Design the corner post of a work platform's guardrail against which the gate latches. Heights are from the deck frame's top.

- The post stands over a solid spigot, 25 mm square with corners rounded to 3 mm, and 110 mm high, which has an M8 thread at 70 mm, reached from the gate's side.
- A top rail and a middle rail, 30 mm square, are welded to its front at 926 and 458 mm.
- The gate's spring bolt is 16 mm thick, at 697 mm, and must enter the post's inner side by 15 mm.
- The gate's frame reaches 948 mm.
- A person leans on the top rail with 500 N, sideways. Assume that this post takes it all.
- The platform is used in damp greenhouses.
- Yearly need: 200.

Square tube suits the spigot, the rails and the bolt alike: it has flat faces for welding and a hollow for the latch. I take 30 x 30 x 2 in S355. Its inside is 26 mm, which leaves half a millimetre round the spigot.

The worst bending is just above the spigot: 500 N x 816 mm = 408 N m, or about 225 MPa. That rules out mild steel with any reserve.

The post is sawn to 955 mm, so it stands a little above the gate's frame. Two holes go into the inner wall only: 9 mm for the M8 screw, and 18 mm for the 16 mm latch bolt, so the gate still shuts when it hangs slightly off. Behind that wall are 26 mm of free depth for the bolt. The screw hole lies where the spigot supports the tube. Powder coat follows after welding. It hardly reaches the inside, and water would drip in through the sawn tube's open top, so I close that with a ribbed plastic plug for 30 x 30 x 2 tube, pressed in after coating.

The part in CadQuery (millimetres):

```python
"""Latch post. z is counted from the floor, so the deck frame's top is at 629; the gate lies toward -x."""

import cadquery as cq

CLEAR = {3: 3.4, 4: 4.5, 5: 5.5, 6: 6.6, 8: 9, 10: 11, 12: 13.5}  # ISO 273 medium
DECK_TOP = 632
TREAD_T = 3
DECK_Z = DECK_TOP - TREAD_T
TUBE, TUBE_T, TUBE_R = 30, 2, 4
POST_TOP = 1584
SPIGOT_SCREW = 70
LATCH_Z = 1326
LATCH_D = 16


def rounded_bar(w, r, z0, z1):
    return (
        cq.Workplane("XY", origin=(0, 0, z0))
        .rect(w, w)
        .extrude(z1 - z0)
        .edges("|Z")
        .fillet(r)
    )


def square_tube(z0, z1):
    bore = rounded_bar(TUBE - 2 * TUBE_T, TUBE_R - TUBE_T, z0, z1)
    return rounded_bar(TUBE, TUBE_R, z0, z1).cut(bore)


def side_hole(d, z):
    """A cutter that goes through the -x wall only."""
    return cq.Workplane("YZ", origin=(-TUBE / 2, 0, z)).circle(d / 2).extrude(TUBE / 2)


def post(top):
    """A post that slips over a spigot; its screw comes from -x."""
    return square_tube(DECK_Z, top).cut(side_hole(CLEAR[8], DECK_Z + SPIGOT_SCREW))


# a ribbed tube plug closes the top after coating
result = post(POST_TOP).cut(side_hole(LATCH_D + 2, LATCH_Z))
```
